This piece carries a coolant pump on its tank lid: wet stack below, motor above, outlet at the back. Heights run from the lid's top face, on the shaft axis.

- Lid: 101 mm hole, four M6 on 115.
- Stack: tube rim at −48, 84 outside, 82.4 bore. Left and right, an M5 screw in a 10.5 mm eye pulls it up with 850 N, entering at radius 41.4, height −7, leaning 7° inward.
- Shaft seal: fixed seat 23 across, top at +1.
- Coupling: 44 across, +18 to +72, fitted from left and right.
- Guards on those sides: M4 at +53, 30 before and behind the axis, on faces 42 apart.
- Motor at +76: spigot 70 x 2.5, four M6 on 85.
- Outlet: G 3/4, horizontal.
- Rating plate in front: 38 x 54, two 2.5 mm pins 32 apart.

Coolant: 1.9 bar, 80 °C. Seal leakage returns to the tank. 10,000 a year.

One casting has to hold stack, seal and motor on one axis, so I sand cast it in iron and turn the fits. The mould parts upright through the axis, with 1° of draft.

Two legs, 50 mm apart inside, pass the 44 mm coupling and leave both sides open for it. A core forms the wet room, a 26 mm wide passage up the rear leg and the port. The passage keeps a 5 mm wall toward the coupling. The room is flattened to 59 mm, which leaves 6 mm of iron behind the grooves for the eyes.

The M5 holes are blind, so nothing leaks through the flange. An O-ring groove in the 82.2 mm nose seals the tube's rim. Round the seal, a 48 mm dish drains through a 5 mm hole into a notch in the 100 mm spigot, below the lid's top face. The front leg gets a milled flat for the plate.

The model, in CadQuery:

```python
"""Pump head."""

from math import radians, tan
import cadquery as cq

IMMERSION = 287
STACK_D = 84
PITCH = 21
CHAMBERS = 9
FOOT_D = 82.2
INLET_H = 50
STRAP_TOP = 276.5
EYE_L = 8
EYE_X, EYE_Z, EYE_LEAN = 42.3, STRAP_TOP - EYE_L / 2, 7  # the screw pulls in the strap's middle, and leans out so that tap and key pass the stack
SEAMS = [INLET_H + PITCH * k for k in range(CHAMBERS + 1)]
SEAT_Z = 288
SEAT_D = 23
SEAT_HOLE = 19
FLANGE_D, FLANGE_T, TANK_PCD, TANK_HOLE, SPIGOT_D, SPIGOT_H = 130, 6.5, 115, 7, 100, 8
COLLAR_Z, NOSE_L, BREAK = SEAMS[-1] - IMMERSION, 8, 0.5  # the chamfer on turned rims
GROOVE_D = 79
GROOVE_W = 2.65
GROOVE_Z = COLLAR_Z - 5
TOP_D, TOP_UNDER, BOLT_SEAT, HEAD_H, TOP_HOLE = 120, 66, 68, 76, 60
LEG_W, LEG_IN, LEG_OUT, SAND_DRAFT = 42, 25, 36, 1
SEAL_BOSS_D, SEAL_BOSS_Z, DISH_D, DISH_Z = 56, 9, 48, 6  # the dish gathers what the seal leaks
PORT_D = 26.44
PORT_DEPTH = 17
PORT_Y = 63
PORT_Z = 31
PORT_BOSS = 39
PORT_DRILL, PORT_DRILL_DEPTH, PORT_CORE, PORT_STOCK = 24.5, 22, 20, 2.5
ROOM_D, ROOM_FLATS, ROOM_TOP, PASSAGE_W = 71, 59, -5, 26
EYE_GROOVE_W, EYE_GROOVE_X, STRAP_THREAD = 13, 35.5, 8.7
DRAIN_D, DRAIN_Y, DRAIN_Z, NOTCH_W, NOTCH_Y = 5, -21.5, -6.5, 12, -44
LABEL_H = 54
LABEL_Z = 36
LABEL_SUNK = 0.8
RIVET_X, RIVET_D, RIVET_L = 16, 2.5, 6
GUARD_SCREW = (30, 53)
B14_PCD = 85
B14_SPIGOT = 70
B14_H = 2.5


def outline(points):
    """A sketch through the points; a third number rounds that corner."""
    shape = cq.Sketch().polygon([p[:2] for p in points] + [points[0][:2]])
    for x, y, r in (p for p in points if len(p) == 3):
        shape = shape.reset().vertices(cq.selectors.NearestToPointSelector((x, y, 0))).fillet(r)
    return shape.reset()


def rounded_rect(w, h, r):
    return cq.Sketch().rect(w, h).vertices().fillet(r).reset()


def turned(points):
    """A solid of revolution about Z, from radius and height."""
    return cq.Workplane("XZ").polyline(points).close().revolve(360, (0, 0, 0), (0, 1, 0))


R = STACK_D / 2


def drafted_band(z0, z1, reach=70):
    """A slab from z0 to z1 on the parting, which thins toward both sides."""
    rise = reach * tan(radians(SAND_DRAFT))
    return (
        cq.Workplane("XZ", origin=(0, reach, 0))
        .polyline([(0, z0), (reach, z0 + rise), (reach, z1 - rise), (0, z1), (-reach, z1 - rise), (-reach, z0 + rise)])
        .close()
        .extrude(2 * reach)
    )


def drafted_disc(d, z0, z1):
    return drafted_band(z0, z1).intersect(cq.Workplane().cylinder(400, d / 2))


def head_casting():
    """The outside as it is cast, with stock on its ends, on the collar and under the flange. The mould parts on x = 0."""
    half, slope, port_y = LEG_W / 2, tan(radians(SAND_DRAFT)), PORT_Y + PORT_STOCK
    legs = [(LEG_OUT, 2), (LEG_OUT, TOP_UNDER + 4), (-LEG_OUT, TOP_UNDER + 4), (-LEG_OUT, FLANGE_T + 0.6, 3), (-LEG_OUT - 4.5, FLANGE_T + 0.6), (-LEG_OUT - 4.5, 2)]
    head = cq.Workplane("YZ").placeSketch(outline(legs)).extrude(half, taper=SAND_DRAFT).mirror("YZ", union=True)
    window = (
        cq.Workplane("YZ", origin=(0, 0, (FLANGE_T + TOP_UNDER) / 2))
        .placeSketch(rounded_rect(2 * LEG_IN, TOP_UNDER - FLANGE_T + 2, 4))
        .extrude(half + 1, taper=-SAND_DRAFT)
        .mirror("YZ", union=True)
    )
    head = head.cut(window)

    b = PORT_BOSS / 2
    port = (
        cq.Workplane("XZ", origin=(0, LEG_IN + 3, PORT_Z))
        .moveTo(-b, 0)
        .threePointArc((0, b), (b, 0))
        .lineTo(b, 2 - PORT_Z)
        .lineTo(-b, 2 - PORT_Z)
        .close()
        .extrude(-50)
    )
    port_plan = (
        cq.Workplane()
        .polyline([(-b - 1, 0), (-b - 1, port_y - (b + 1) * slope), (0, port_y), (b + 1, port_y - (b + 1) * slope), (b + 1, 0)])
        .close()
        .extrude(HEAD_H)
    )
    flange = drafted_disc(FLANGE_D, -2.8, FLANGE_T)
    flange = flange.edges().filter(lambda e: e.geomType() == "ELLIPSE" and e.Center().z > 2).fillet(1)
    head = (
        head.union(port.intersect(port_plan))
        .union(drafted_disc(STACK_D + 4, COLLAR_Z - NOSE_L - 2.8, 0))
        .union(drafted_disc(SPIGOT_D + 4, -SPIGOT_H - 2.4, 1))
        .union(flange)
        .union(drafted_disc(SEAL_BOSS_D, 0, SEAL_BOSS_Z))
        .union(drafted_disc(TOP_D + 4, TOP_UNDER, HEAD_H + 2.8))
    )

    # grooves for the straps' eyes and screws
    groove_h = -COLLAR_Z - SPIGOT_H - 3
    groove = (
        cq.Workplane("YZ", origin=(EYE_GROOVE_X, 0, 0.5 - SPIGOT_H - groove_h / 2))
        .placeSketch(rounded_rect(EYE_GROOVE_W, groove_h, 3))
        .extrude(18, taper=-2)
    )
    return head.cut(groove).cut(groove.mirror("YZ"))


def head_core(bottom, port_end):
    """The wet room, the passage up the rear leg and the port."""
    r = PORT_CORE / 2
    passage = [(14, -22), (34.5, -22), (34.5, -9, 6), (43, -1, 6), (43, PORT_Z + r + 1, 4), (30, PORT_Z + r + 1, 4), (30, 3, 4), (14, -9)]
    room = [(0, bottom), (ROOM_D / 2, bottom), (ROOM_D / 2, ROOM_TOP, 6), (0, ROOM_TOP)]
    core = (
        cq.Workplane("XZ")
        .placeSketch(outline(room))
        .revolve(360, (0, 0, 0), (0, 1, 0))
        .intersect(cq.Workplane().box(ROOM_FLATS, 200, 400))
    )
    # rib round the drain
    rib = cq.Workplane("XZ", origin=(0, DRAIN_Y + 8, DRAIN_Z + 4)).slot2D(28, 18, 90).extrude(30)
    riser = (
        cq.Workplane("YZ", origin=(-PASSAGE_W / 2, 0, 0))
        .placeSketch(outline(passage))
        .extrude(PASSAGE_W)
        .faces("|X")
        .edges()
        .fillet(3)
    )
    port = cq.Workplane("XZ", origin=(0, 38, PORT_Z)).circle(r).extrude(38 - port_end)
    return core.cut(rib).union(riser).union(port)


def head_turned_line():
    """What the lathe leaves: radius and height, from the nose up."""
    nose, end, spigot, rim, top = FOOT_D / 2, COLLAR_Z - NOSE_L, SPIGOT_D / 2, FLANGE_D / 2, TOP_D / 2
    return [(0, end), (nose - 0.6, end), (nose, end + 1.5), (nose, GROOVE_Z), (GROOVE_D / 2, GROOVE_Z), (GROOVE_D / 2, GROOVE_Z + GROOVE_W), (nose, GROOVE_Z + GROOVE_W),
            (nose, COLLAR_Z), (R, COLLAR_Z), (R, -SPIGOT_H), (spigot - BREAK, -SPIGOT_H), (spigot, BREAK - SPIGOT_H), (spigot, 0), (rim - BREAK, 0), (rim + 1, BREAK + 1),
            (80, BREAK + 1), (80, TOP_UNDER - 2), (top - BREAK, TOP_UNDER - 2), (top - BREAK, BOLT_SEAT), (top, BOLT_SEAT + BREAK), (top, HEAD_H - BREAK), (top - BREAK, HEAD_H),
            (B14_SPIGOT / 2, HEAD_H), (B14_SPIGOT / 2, HEAD_H - B14_H - 0.5), (TOP_HOLE / 2, HEAD_H - B14_H - 0.5), (TOP_HOLE / 2, TOP_UNDER - 2), (0, TOP_UNDER - 2)]


def seal_bore_line():
    """The seat of the seal, EN 12756 size 12, with a lead-in of 20 degrees for its O-ring."""
    r, floor = SEAT_D / 2, SEAT_Z - IMMERSION
    return [(r + 1.1, ROOM_TOP - 1.5), (r, ROOM_TOP + 1.5), (r, floor), (SEAT_HOLE / 2, floor), (SEAT_HOLE / 2, SEAL_BOSS_Z + 5)]


def strap_hole():
    """Blind, for a strap's screw, with its mouth open into the groove."""
    mouth, depth = EYE_L / 2 + 3.3, STRAP_THREAD + 1.3
    return (
        cq.Workplane(origin=(0, 0, mouth))
        .circle(4.2 / 2)
        .extrude(depth)
        .union(cq.Workplane(origin=(0, 0, mouth - depth)).circle(5 / 2).extrude(depth + STRAP_THREAD))
        .rotate((0, 0, 0), (0, 1, 0), -EYE_LEAN)
        .translate((EYE_X, 0, EYE_Z - IMMERSION))
    )


LABEL = cq.Workplane("XZ", origin=(0, LABEL_SUNK - LEG_OUT, LABEL_Z))
RIVETS = [(RIVET_X, 0), (-RIVET_X, 0)]

head = head_casting().cut(head_core(COLLAR_Z - 20, PORT_Y + 5)).intersect(turned(head_turned_line()))
bore = seal_bore_line()
head = head.cut(turned([(0, bore[0][1]), *bore, (0, bore[-1][1])]))

head = (
    head.copyWorkplane(cq.Workplane(origin=(0, 0, FLANGE_T)))
    .polarArray(TANK_PCD / 2, 45, 360, 4)
    .hole(TANK_HOLE, 10)
)
head = (
    head.copyWorkplane(cq.Workplane(origin=(0, 0, HEAD_H)))
    .polarArray(B14_PCD / 2, 45, 360, 4)
    .hole(6.6, 11)
)

# blind, for the straps' screws
screw = strap_hole()
head = head.cut(screw).cut(screw.rotate((0, 0, 0), (0, 0, 1), 180))

# seats of the motor bolts
seat_x = LEG_W / 2 + 1 + 25
head = head.cut(
    cq.Workplane(origin=(0, 0, BOLT_SEAT)).pushPoints([(seat_x, 0), (-seat_x, 0)]).rect(50, TOP_D).extrude(-4)
)

guard_holes = (
    cq.Workplane("YZ", origin=(LEG_W / 2, 0, GUARD_SCREW[1]))
    .pushPoints([(GUARD_SCREW[0], 0), (-GUARD_SCREW[0], 0)])
    .circle(4 / 2)
    .extrude(-12)
)
head = head.cut(guard_holes).cut(guard_holes.mirror("YZ"))

head = head.cut(cq.Workplane(origin=(0, 0, DISH_Z)).circle(DISH_D / 2).extrude(SEAL_BOSS_Z))

# the port's face
head = head.cut(
    cq.Workplane(origin=(0, PORT_Y, FLANGE_T + 1.5)).box(PORT_BOSS + 2, 5, TOP_UNDER - 15, centered=(True, False, False))
)
head = head.copyWorkplane(cq.Workplane("ZX", origin=(0, PORT_Y, PORT_Z))).cboreHole(
    PORT_DRILL, PORT_D, PORT_DEPTH, PORT_DRILL_DEPTH
)

# a milled flat for the rating plate
head = head.cut(LABEL.rect(LEG_W + 2, LABEL_H + 0.6).extrude(6))
head = head.copyWorkplane(LABEL).pushPoints(RIVETS).hole(RIVET_D, RIVET_L + 1)

# seal leakage drains through a notch in the spigot
head = head.cut(cq.Workplane("XZ", origin=(0, NOTCH_Y, DRAIN_Z)).circle(NOTCH_W / 2).extrude(10))
head = head.cut(cq.Workplane("XZ", origin=(0, NOTCH_Y, DRAIN_Z)).circle(DRAIN_D / 2).extrude(NOTCH_Y - DRAIN_Y))
head = head.cut(cq.Workplane(origin=(0, DRAIN_Y, DRAIN_Z - 3)).circle(DRAIN_D / 2 + 0.5).extrude(22))

result = head
```
